- Leads five wires out of a servo case, protects them at the edge and holds them against a light tug.
- Datum: the case's outer face. The wall is 1.0 mm thick.
- Opening: 7.0 mm wide, 2.4 mm high, split across its height between two case parts that close on the grommet.
- Lead: five PVC wires side by side, 0.9 mm each, 4.5 mm wide in all. They are threaded through before soldering and must still slide until the case is closed.
- Outside, the lead bends upward at once. The servo tilts through a chassis opening, so at most 3.5 mm may project.
- Surroundings: gear grease inside; dust and damp outside, 0 to 40 °C.
- 100,000 a year.

The part has to slide on the lead first and grip it later, which a soft rubber does when the case closes. NBR stands the grease, and a small mould with one slide forms the passage.

The neck fills the 7.0 mm width but is 2.8 mm high, so closing the case squeezes it by 0.4 mm onto the wires. The slot has the lead's own size, 4.5 x 0.9 mm. Friction alone holds the lead, so the grip needs a pull test.

Flanges 0.8 mm thick stand 0.5 mm past the opening on both faces and keep the grommet from being pulled through. Outside, a tapered boot 2.0 mm long supports the wires where they bend, for 2.8 mm of projection in all. Its mouth widens by 0.3 mm all round, so the wires do not bend over a sharp edge and thread in easily.

The part in build123d (millimetres):

```python
"""Grommet."""

import math
from build123d import *

SKIRT_T = 1.0
EDGE_R = 0.3
WIRES, WIRE_D, FUNNEL = 5, 0.9, 0.3
NECK_W, NECK_H, NECK_SQUEEZE, FLANGE_OVER, FLANGE_T = 7.0, 2.4, 0.4, 0.5, 0.8
BOOT_W, BOOT_H, BOOT_L, BOOT_R, BOOT_TAPER = 7.2, 3.1, 2.0, 1.0, 5


def wire_slot():
    """The passage of the flat five-wire lead through the grommet, with a funnel at its outer end."""
    with BuildPart() as part:
        with BuildSketch(Plane.XZ.offset(-FLANGE_T - BOOT_L)):
            SlotOverall(WIRES * WIRE_D, WIRE_D)
        extrude(amount=SKIRT_T + 2 * FLANGE_T + BOOT_L)
        with BuildSketch(Plane.XZ.offset(-FLANGE_T - BOOT_L)):
            SlotOverall(WIRES * WIRE_D + 2 * FUNNEL, WIRE_D + 2 * FUNNEL)
        extrude(amount=2 * FUNNEL, taper=math.degrees(math.atan(0.5)))
    return part.part


flange = (NECK_W + 2 * FLANGE_OVER, NECK_H + 2 * FLANGE_OVER)
with BuildPart() as part:
    for y, size, length in ((-SKIRT_T - FLANGE_T, flange, FLANGE_T), (-SKIRT_T, (NECK_W, NECK_H + NECK_SQUEEZE), SKIRT_T), (0, flange, FLANGE_T)):
        with BuildSketch(Plane.XZ.offset(-y)):
            RectangleRounded(*size, EDGE_R)
        extrude(amount=-length)
    with BuildSketch(Plane.XZ.offset(-FLANGE_T)):
        RectangleRounded(BOOT_W, BOOT_H, BOOT_R)
    extrude(amount=-BOOT_L, taper=BOOT_TAPER)
    add(wire_slot(), mode=Mode.SUBTRACT)

result = part.part
```
